A plate that presses on bags is moved by an air cylinder through 130 mm, straight down. On each side of the cylinder a rod keeps it from turning and tilting; design that rod.

Zero is the press plate's upper face. The plate is 2 mm sheet with a 6.6 hole for a screw from below. The rod slides in a fixed bronze bush with a 12.04 bore, which reaches from 58 to 98 when the plate is up and from 188 to 228 when it is down. A fixed deck lies at 272 when the plate is up. In the low position the bag can drag the plate sideways with 72 N per rod. The air carries feed dust, and the bush is self-lubricating. 240 a year.

At full stroke the bush ends at 228, so the rod is 230 long: it still fills the whole bush, and stays 42 under the deck when raised.

The bore fixes 12 mm as the diameter. In the low position 188 stands free below the bush, so the drag bends it with 72 N × 0.188 m = 13.5 N m. With 170 mm³ that makes 80 MPa, which plain stainless 303 carries. Stainless also needs no plating that could wear in the bush.

The bar is faced, chamfered and tapped, then ground to size for the sliding fit. Its lower end has an M6 thread 16 deep, which leaves a 3 wall and lets the end face sit flat on the sheet. Both ends have a 0.5 chamfer, so that the rod enters the bush without cutting it. Passivated.

The model, in CadQuery:

```python
"""Guide rod."""

import cadquery as cq

PITCH = {4: 0.7, 5: 0.8, 6: 1, 8: 1.25, 10: 1.5, 12: 1.75}
LEAD = 0.5
GUIDE_D = 12
GUIDE_L = 230
GUIDE_THREAD = 16


def tapped(body, face, size, depth):
    """Blind threads, with the tap drill three pitches deeper."""
    drill = {4: 3.3, 5: 4.2, 6: 5, 8: 6.8, 10: 8.5, 12: 10.2}[size]
    return (
        body.faces(face).workplane(origin=(0, 0, 0)).hole(size, depth)
        .faces(face).workplane(origin=(0, 0, 0)).hole(drill, depth + 3 * PITCH[size])
    )


rod = (
    cq.Workplane("XY")
    .circle(GUIDE_D / 2)
    .extrude(GUIDE_L)
    .faces("<Z or >Z")
    .edges()
    .chamfer(LEAD)
)
rod = tapped(rod, "<Z", 6, GUIDE_THREAD)

result = rod
```
